A wrapping robot steers by a wheel that rolls along the pallet, and this arm holds that wheel's upright spindle out from the steering fork. With the kingpin's axis as datum, it bolts under the kingpin's 60 mm foot, 32 mm above the floor, with four M8 on a 40 mm circle; a 31.75 mm strut with a 16 mm spigot meets it 120 mm straight ahead, and the spindle's 20 mm spigot stands 780 mm out, 65 degrees to the left. A front wheel stands from 70 to 120 mm to the left and reaches 63 mm fore and aft, the bumper's underside is 40 mm up, and floor joints have 5 mm steps. The wheel and spindle weigh 3.4 kg and the load pushes back with 155 N; 200 arms a year.

A straight arm to the spindle would run through the front wheel. This one first goes forward and then turns left at a knee 150 mm out, on a 100 mm radius. That clears the wheel by nearly 40 mm and leaves 11 mm of steel outside the strut's hole.

It is one flat piece of S235, laser cut, 12.7 mm thick and 60 mm wide. It passes 8 mm under the bumper and 19 mm above the floor. Its own weight and the wheel's bend it with about 40 N m at the strut, or at most 34 MPa beside the hole, and let the tip sag some 3 mm. Sideways it is far stiffer.

The bolt holes are 9 mm. The strut's hole is reamed to 16 mm, so the spigot, 120 mm from the bolts, keys the arm against turning if the wheel is struck. Paint is kept off both seats, so that the bolts stay tight.

The model, in CadQuery:

```python
"""Feeler arm."""

import math
import cadquery as cq

ARM_T = 12.7
CLEAR = {3: 3.4, 4: 4.5, 5: 5.5, 6: 6.6, 8: 9, 10: 11, 12: 13.5}  # ISO 273 medium
PLAY = 0.2
STRUT_X = 120
STRUT_SPIGOT_D = 16
FEELER_REACH, FEELER_ANGLE, FEELER_KNEE, FEELER_BEND_R, FEELER_W, FEELER_PCD = 780, 65, 150, 100, 60, 40
SPINDLE_SPIGOT_D = 20


def polar(radius, angle, centre=(0, 0)):
    return centre[0] + radius * math.cos(math.radians(angle)), centre[1] + radius * math.sin(math.radians(angle))


def bolt_circle(pcd, centre=(0, 0)):
    return [polar(pcd / 2, angle, centre) for angle in (45, 135, 225, 315)]


FEELER_TIP = polar(FEELER_REACH, FEELER_ANGLE)
FEELER_SCREWS = bolt_circle(FEELER_PCD)

half_w = FEELER_W / 2
heel_x = -FEELER_PCD / 4
bend = math.degrees(math.atan2(FEELER_TIP[1], FEELER_TIP[0] - FEELER_KNEE))
bend_centre = (FEELER_KNEE - FEELER_BEND_R * math.tan(math.radians(bend / 2)), FEELER_BEND_R)
outer_r = FEELER_BEND_R + half_w
inner_r = FEELER_BEND_R - half_w

arm = (
    cq.Workplane("XY")
    .moveTo(heel_x, -half_w)
    .lineTo(bend_centre[0], -half_w)
    .threePointArc(polar(outer_r, bend / 2 - 90, bend_centre), polar(outer_r, bend - 90, bend_centre))
    .lineTo(*polar(half_w, bend - 90, FEELER_TIP))
    .threePointArc(polar(half_w, bend, FEELER_TIP), polar(half_w, bend + 90, FEELER_TIP))
    .lineTo(*polar(inner_r, bend - 90, bend_centre))
    .threePointArc(polar(inner_r, bend / 2 - 90, bend_centre), (bend_centre[0], half_w))
    .lineTo(heel_x, half_w)
    .threePointArc((heel_x - half_w, 0), (heel_x, -half_w))
    .close()
    .pushPoints(FEELER_SCREWS)
    .circle(CLEAR[8] / 2)
    .pushPoints([(STRUT_X, 0)])
    .circle(STRUT_SPIGOT_D / 2)
    .pushPoints([FEELER_TIP])
    .circle((SPINDLE_SPIGOT_D + PLAY) / 2)
    .extrude(ARM_T)
)

result = arm
```
